Each side of a delivery drone's cargo bay needs a frame that hangs under a flat deck, guides the carton and carries what holds it; 200 are needed a year. From the deck's underside and the bay's middle, M4 deck screws lie 133 mm out at 60, 177, 213, 281 and 305 mm fore and aft, two 10 mm release spindles pass, 135 mm out at 100 mm fore and aft, through a seat 167 mm down (M3 housing screws at 85.4 and 134.9 mm), and three belly standoffs of 7.1 mm pass through that seat 138 mm out, at 0 and 146 mm. The frame also leaves a 230 mm wide carton 7 mm of room, takes M4 screws for two cross bars 196 mm fore and aft and 108 mm down, lets 7.6 mm sensor lenses look in 40 and 50 mm down, and bears 95 N from the carton and 500 N upward from each leg at 293 mm. From below, a driver must also reach two M4 clamp screws above the deck, 133 mm out, at 167.5 mm toward one end and 222.5 mm toward the other.

The frame joins a deck line, a seat 167 mm lower and a smooth guide between them, which is a channel. I bend it from 1.5 mm 5052-H32, which takes the 1.5 mm inside radius that would risk cracking 6061-T6.

Both flanges turn outward, so the web's plain face lies 122 mm from the middle and gives the carton its 7 mm. The upper flange is 21 mm wide and the lower 26 mm, enough for their hole lines. The top runs to 313 mm fore and aft to take the leg screws at 305 mm. The seat stops at 158 mm, just past the last standoff, and the ends slope between.

Six triangular windows lighten the web and leave diagonals. Holes of 8.5 mm in the flanges let a driver reach screws behind them. The frame is alike fore and aft and has both sensor holes, so one pattern, turned round, serves both sides.

CAD program (build123d, mm):

```python
"""Bay frame, drawn where it stands on the drone's left side: x = 0 is the bay's middle, z = 0 the ground, and the deck's underside lies at BAY_TOP, z = 326.4."""

import functools
import math
from build123d import *

SKIN = 1.2
FLOOR_Z = 144
MID_X, MID_Z, BANK_TILT = 593, 540, 8
BOOM_SWEEP = 10
ARM_Y, ARM_RISE = 195, 20
TEE_AT = ARM_Y / math.cos(math.radians(BOOM_SWEEP))
TEE_IN = TEE_AT * math.sin(math.radians(BOOM_SWEEP))
TEE_X, TEE_Z = MID_X - TEE_IN * math.cos(math.radians(BANK_TILT)), MID_Z - TEE_IN * math.sin(math.radians(BANK_TILT))
ARM_SLOPE = math.tan(math.radians(ARM_RISE))
ARM_Z = TEE_Z - TEE_X * ARM_SLOPE  # where the arms' axes cross the middle plane
DECK_T, DECK_HALF = 2, 143
CLAMP_X = (63, 133)
CLAMP_H = 78
CLAMP_SCREW_Y = 18
PINCH_Y = 27.5
CLAMP_BORE_Z = (CLAMP_H - (CLAMP_X[1] - CLAMP_X[0]) * ARM_SLOPE) / 2
DECK_Z = ARM_Z + CLAMP_X[0] * ARM_SLOPE - CLAMP_BORE_Z  # top of the lower deck
SPINE_X = CLAMP_X[1]  # the line of screws along each side
PILLAR_Y = 60
ACCESS_D = 8.5
LEG_Y = 293
HANGER_SCREW_Y = 12
PARCEL, PARCEL_PLAY = (230, 370, 125), 7  # low enough to slide under the belly; room on each side for a box that is large or bulges
BAY_T, BAY_X, BAY_OUT, BAY_HALF, BAY_END, BAY_TIP = 1.5, PARCEL[0] / 2 + PARCEL_PLAY, 148, 158, 313, 30
BELLY_STUD_D = 7.1
BELLY_STUD_L = 14
BELLY_STUDS = [(138, -146), (138, 0), (138, 146)]
BAY_TOP = DECK_Z - DECK_T
SILL_Z = FLOOR_Z + SKIN + BELLY_STUD_L  # top of the side frames' lower flange
HOLDER_X = 135
HOLDER_Y = 100
HOLDER_DROP = 4.6
SPINDLE_D = 10
SERVO_CASE = (40.4, 20, 36.7)
SERVO_AXIS = 10.1
SERVO_HOLES = (49.5, 10)
SERVO_MID = SERVO_AXIS - SERVO_CASE[0] / 2
PARCEL_Z = SILL_Z - HOLDER_DROP
END_BAR_D, END_BAR_Z = 8, 218
END_BAR_Y = PARCEL[1] / 2 + PARCEL_PLAY + END_BAR_D / 2
EYE_D = 8
EYE_Z = [PARCEL_Z + PARCEL[2] + lift for lift in (-3, 7)]  # the left sensor sees a carton that is aboard, the right one only a carton that is lifted clear of the arms
CLEAR = {3: 3.4, 4: 4.5, 5: 5.5}
DOWN = (Align.CENTER, Align.CENTER, Align.MAX)


def four(x, y, y0=0):
    return [(i * x, y0 + j * y) for j in (-1, 1) for i in (-1, 1)]


def both(points):
    """An outline from its right half."""
    return [*points, *((-x, y) for x, y in reversed(points))]


def sink(d, depth):
    Cylinder(d / 2, depth, align=DOWN, mode=Mode.SUBTRACT)


def rounded(points, radius):
    with BuildSketch() as outline:
        Polygon(*points, align=None)
        fillet(outline.vertices(), radius)
    return outline.sketch


CLAMP_SCREWS = [(x, y + d) for cx in CLAMP_X for x, y in four(cx, ARM_Y) for d in (-CLAMP_SCREW_Y, CLAMP_SCREW_Y)]
HANGER_SCREWS = [(x, y + d) for x, y in four(SPINE_X, LEG_Y) for d in (-HANGER_SCREW_Y, HANGER_SCREW_Y)]
PILLARS = four(SPINE_X, PILLAR_Y)


def pinch_access(x):
    return [(px, y + d) for px, y in four(x, ARM_Y) for d in (-PINCH_Y, PINCH_Y)]


HOUSING_POSTS = [SERVO_MID + s * SERVO_HOLES[0] / 2 for s in (-1, 1)]
BAY_LOW = SILL_Z - BAY_T


def bay_web():
    """The side frame's web, in y and z."""
    with BuildSketch() as web:
        Polygon(*both([(BAY_HALF, BAY_LOW), (BAY_HALF, BAY_LOW + 14), (BAY_END, BAY_TOP - BAY_TIP), (BAY_END, BAY_TOP)]), align=None)
        low, high = BAY_LOW + 16, BAY_TOP - 15
        for s in (-1, 1):
            for corners in ([(15, high), (144, high), (15, low + 16)], [(22, low), (146, low), (146, high - 22)], [(164, high), (284, high), (164, low + 34)]):
                add(rounded([(s * y, z) for y, z in corners][::s], 8), mode=Mode.SUBTRACT)
        with Locations(*[(0, z) for z in EYE_Z]):
            Circle(EYE_D / 2, mode=Mode.SUBTRACT)
        with Locations((-END_BAR_Y, END_BAR_Z), (END_BAR_Y, END_BAR_Z)):
            Circle(CLEAR[4] / 2, mode=Mode.SUBTRACT)
    return web.sketch


def bay_top_holes():
    left = lambda places: [p for p in places if abs(p[0] - SPINE_X) < 0.01]
    return [(CLEAR[4], left(CLAMP_SCREWS + HANGER_SCREWS + PILLARS)), (ACCESS_D, left(pinch_access(SPINE_X)))]


def bay_sill_holes():
    return [(BELLY_STUD_D, BELLY_STUDS), (SPINDLE_D + 2, [(HOLDER_X, -HOLDER_Y), (HOLDER_X, HOLDER_Y)]), (ACCESS_D, [(SPINE_X, -PILLAR_Y), (SPINE_X, PILLAR_Y)]),
            (CLEAR[3], [(HOLDER_X, s * (HOLDER_Y - x)) for s in (-1, 1) for x in HOUSING_POSTS])]


@functools.cache
def make_bay_frame():
    """A channel along y that stiffens the deck, guides the carton and carries holders, legs and belly."""
    with BuildPart() as frame:
        with BuildSketch(Plane.XZ) as channel:
            Polygon((BAY_X, BAY_LOW), (BAY_OUT, BAY_LOW), (BAY_OUT, SILL_Z), (BAY_X + BAY_T, SILL_Z), (BAY_X + BAY_T, BAY_TOP - BAY_T),
                    (DECK_HALF, BAY_TOP - BAY_T), (DECK_HALF, BAY_TOP), (BAY_X, BAY_TOP), align=None)
            for x, radius in ((BAY_X + BAY_T, BAY_T), (BAY_X, 2 * BAY_T)):
                fillet(channel.vertices().filter_by(lambda v: abs(v.X - x) < 0.01 and min(abs(v.Y - z) for z in (BAY_LOW, SILL_Z, BAY_TOP - BAY_T, BAY_TOP)) < 0.01), radius)
        extrude(amount=BAY_END, both=True)
        extrude(Plane.YZ * bay_web(), amount=BAY_OUT + 1, dir=(1, 0, 0), mode=Mode.INTERSECT)
        for z, holes in ((BAY_TOP, bay_top_holes()), (SILL_Z, bay_sill_holes())):
            for d, places in holes:
                with Locations(*[(x, y, z) for x, y in places]):
                    sink(d, BAY_T)
    return frame.part


result = make_bay_frame()
```
